Background: a small pinion that turns on a fixed pin in a servo, driven by a wheel fixed on it. Heights in mm, from the top of the support on which it rests.

- Pin: hardened steel, 1.496 to 1.500 across. A stop above the pinion stands at 4.7.
- Carries an aluminium wheel whose web lies from 0.3 to 1.8, and must not turn in it.
- Drives a wheel of 33 teeth, module 0.3, 20 degrees, shift -0.5, on an axis 6.75 away, from 2.3 to 4.5.
- Torque up to 0.066 N m at stall; about 2,300 rpm running free.
- Play on the pin adds to the servo's free play: 0.01 gives 0.03 degrees. It must still never bind, from -20 to +60 C.
- No room for a separate bearing; greased once for life.
- 20,000 a year.

With no room for a bearing, the pinion has to be its own, so it is phosphor bronze on the steel pin. The centres and the 33-tooth wheel fix 12 teeth, with a shift of +0.5. That shift also thickens the root: 3.15 mm across, which leaves 0.8 mm of wall round the bore.

It is hobbed from end to end, 4.6 mm long, which gives 0.1 mm of end play. Over the lowest 1.8 mm the teeth are then turned down to 4 mm. What is left of them presses into a matching bore in the wheel and keys it, and the full teeth above form a shoulder.

Pressing the wheel on closes the bore by about 0.005 mm. I ream it to 1.52 mm, so at least 0.015 mm of play remains on the largest pin. A smaller bore would gain little at the output and risk binding.

The model, in build123d:

```python
"""Second pinion."""

from collections import namedtuple
from math import acos, cos, pi, radians, sin, tan
from build123d import *

PRESSURE_ANGLE = 20
PINION_LASH = 0.005
Teeth = namedtuple("Teeth", "module count shift backlash tip", defaults=(PINION_LASH, None))
SECOND_PINION = Teeth(0.3, 12, 0.5)
PINION_BORE = 1.52
END_PLAY = 0.1  # over the gear; here it sizes the chamfers on the seat and the bore
SECOND_Z = 18.4
SECOND_L = 4.6
SECOND_SEAT_D = 4
CUP_H = 5
TOWER_TOP = 21.6


def tip_d(t):
    return t.tip or t.module * (t.count + 2 + 2 * t.shift)


def root_d(t):
    return t.module * (t.count - 2.5 + 2 * t.shift)


def half_tooth(t, r):
    """Half the angle that an involute tooth takes up at radius r."""
    a = radians(PRESSURE_ANGLE)
    at_r = acos(min(1, t.module * t.count / 2 * cos(a) / r))
    thick = t.module * (pi / 2 + 2 * t.shift * tan(a)) - t.backlash
    return thick / (t.module * t.count) + tan(a) - a - tan(at_r) + at_r


def polar(r, a):
    return r * cos(a), r * sin(a)


def gear_outline(t):
    """The section of a spur gear, with a tooth on +X."""
    root, tip, step = root_d(t) / 2, tip_d(t) / 2, 2 * pi / t.count
    start = max(root, t.module * t.count / 2 * cos(radians(PRESSURE_ANGLE)))
    radii = [start + (tip - start) * f for f in (0, 0.15, 0.4, 0.7, 1)]
    foot = half_tooth(t, start)
    with BuildSketch() as section:
        with BuildLine():
            for k in range(t.count):
                a = k * step
                for side in (-1, 1):
                    Spline([polar(r, a + side * half_tooth(t, r)) for r in radii])
                    if start > root:
                        Line(polar(root, a + side * foot), polar(start, a + side * foot))
                ThreePointArc([polar(tip, a + side * half_tooth(t, tip)) for side in (-1, 0, 1)])
                ThreePointArc(polar(root, a + foot), polar(root, a + step / 2), polar(root, a + step - foot))
        make_face()
    return section.sketch


t = SECOND_PINION
length = SECOND_L
bore = PINION_BORE
seat_d = SECOND_SEAT_D
seat_l = SECOND_Z + CUP_H - TOWER_TOP

outline, r = gear_outline(t), tip_d(t) / 2
with BuildPart() as part:
    extrude(outline, length)
    if seat_d:
        with BuildSketch(Plane.XZ):
            Polygon((seat_d / 2 - END_PLAY, 0), (seat_d / 2, END_PLAY), (seat_d / 2, seat_l), (r + 1, seat_l), (r + 1, 0), align=None)
        revolve(axis=Axis.Z, mode=Mode.SUBTRACT)
    Hole(bore / 2)
    chamfer(part.edges().filter_by(GeomType.CIRCLE).group_by(Edge.radius)[0], END_PLAY)

result = part.part
```
